This wall ties the side plates of a low cart together and carries its lid. Datum: centre line, on the floor plate; z up, y rearward from the wall's front face.
- Side plates: inner faces at x ±448.5.
- Lid: underside at z 185, M5 screws at x ±115 and ±340, y 22.
- Chains 17 mm wide cross at x ±385.4, their runs at z 49 and 155.
- Moving sheets sink to z 140 at x ±372 to ±374.
- Bearing flanges on the side plates, 135 mm across and 9 mm thick, centred at z 102, y -70.75 and 74.
- Oval cable grommets, 140 x 30 mm, at x -280 and 165, z 150.
- An M8 tensioning screw at x 362.5, z 131 pushes back with 2.6 kN.
- Motor wall: a 9.5 mm plate on edge, x 346 to 355.5, z 0 to 177, its rear end welded to the front face.
- 100 a year.

A sheet on edge with one fold does both jobs: 4.76 mm S235, laser cut, its top turned rearward 33 mm as a flange for the lid. At this thickness the lid's M5 and the M8 tensioning screw can be tapped straight into it. The motor wall, 7 mm from the M8's axis, keeps the sheet from bending under its push; the wall's weld must stop short of the screw, which clears the wall by only 3 mm.

The flange ends at x ±360, 12 mm short of the moving sheets. Beyond it a notch open at the top, from z 136, passes both the sheet and the chain's upper run. The lower run has a 28 x 40 mm window.

The bearing flanges come within 2 to 3 mm of the web's faces, so a weld there would foul them. The web therefore stands back 12 mm over a height of 64 mm, and each end is welded above and below that gap. The bottom corners are cut off at 10 mm.

The part in CadQuery (millimetres):

```python
"""Rear cross member."""

import math
import cadquery as cq

T_SHEET = 3.04
T_WEB = 4.76
T_SIDE = 9.53
RAIL_LIP = 45  # the cart's wheels run this high above the floor plate's underside
SIDE_X = 458
BODY_H = 188
RELIEF = 4
MEMBER_Y, MEMBER_FLANGE, MEMBER_FLANGE_X, MEMBER_R = 293, 33, 360, 5
WAY_XS, WAY_Z, WAY_L, WAY_H = (-280, 165), 153, 140, 30  # cable ways
CHAIN_WINDOW = (28, 40)
SEAM_BREAK = (12, 64)  # the webs stand back from the side plates here, and their 4 mm fillets end 5 short of the bearing flanges
APRON_X = 372
APRON_Z = 143
COVER_XS = (-340, -115, 115, 340)
SIDE_IN = SIDE_X - T_SIDE
FLOOR_Z = T_SHEET
MEMBER_SCREW_Y = MEMBER_Y + 22
WHEEL_D = 120
CHAIN_08B = dict(pitch=12.7, roller=8.51, inside=7.75, plate=11.8, width=17, tooth=7.2, teeth=26)  # ISO 606
RING_DEEP = 34.5
HUB_L = 25
SHAFT_Z = RAIL_LIP + WHEEL_D / 2
RING_X = SIDE_IN - RING_DEEP
CHAIN_X = RING_X - HUB_L - CHAIN_08B["tooth"] / 2
JACK_X = 362.5
JACK_Z = 134
SIDES = (-1, 1)


def mirrored(half):
    return [*half, *((-x, y) for x, y in reversed(half))]


def pitch_radius(chain):
    return chain["pitch"] / (2 * math.sin(math.pi / chain["teeth"]))


def windows(x, z, width, height, radius):
    """A pair of rounded windows through the web, centred on x and z at both sides."""
    return (
        cq.Workplane("XZ")
        .pushPoints([(s * x, z) for s in SIDES])
        .rect(width, height)
        .extrude(-T_WEB)
        .edges("|Y")
        .fillet(radius)
    )


height, start = BODY_H - FLOOR_Z, BODY_H - FLOOR_Z - T_WEB - MEMBER_R
inner, outer = APRON_X - RELIEF, CHAIN_X + CHAIN_WINDOW[0] / 2

web = (
    cq.Workplane("XZ")
    .polyline(mirrored([(SIDE_IN - 10, 0), (SIDE_IN, 10), (SIDE_IN, start - 6), (MEMBER_FLANGE_X, start - 6), (MEMBER_FLANGE_X, start)]))
    .close()
    .extrude(-T_WEB)
)
flange = (
    cq.Workplane("YZ")
    .moveTo(0, start - 10)
    .lineTo(0, start)
    .tangentArcPoint((T_WEB + MEMBER_R, height), relative=False)
    .lineTo(MEMBER_FLANGE, height)
    .lineTo(MEMBER_FLANGE, height - T_WEB)
    .lineTo(T_WEB + MEMBER_R, height - T_WEB)
    .tangentArcPoint((T_WEB, start), relative=False)
    .lineTo(T_WEB, start - 10)
    .close()
    .extrude(MEMBER_FLANGE_X, both=True)
)
ways = (
    cq.Workplane("XZ")
    .pushPoints([(x, WAY_Z - FLOOR_Z) for x in WAY_XS])
    .slot2D(WAY_L, WAY_H)
    .extrude(-T_WEB)
)
jack = cq.Workplane("XZ").center(JACK_X, JACK_Z - FLOOR_Z).circle(8 / 2).extrude(-T_WEB)

member = (
    web.union(flange)
    .cut(ways)
    .cut(windows(CHAIN_X, SHAFT_Z - FLOOR_Z - pitch_radius(CHAIN_08B), *CHAIN_WINDOW, 5))
    .cut(windows((inner + outer) / 2, APRON_Z - RELIEF - FLOOR_Z + CHAIN_WINDOW[1] / 2, outer - inner, CHAIN_WINDOW[1], 5))
    .cut(windows(SIDE_IN, SHAFT_Z - FLOOR_Z, 2 * SEAM_BREAK[0], SEAM_BREAK[1], 6))
    .cut(jack)
)
screws = (
    cq.Workplane("XY", origin=(0, 0, height))
    .pushPoints([(x, MEMBER_SCREW_Y - MEMBER_Y) for x in COVER_XS])
    .circle(5 / 2)
    .extrude(-T_WEB)
)

result = member.cut(screws)
```
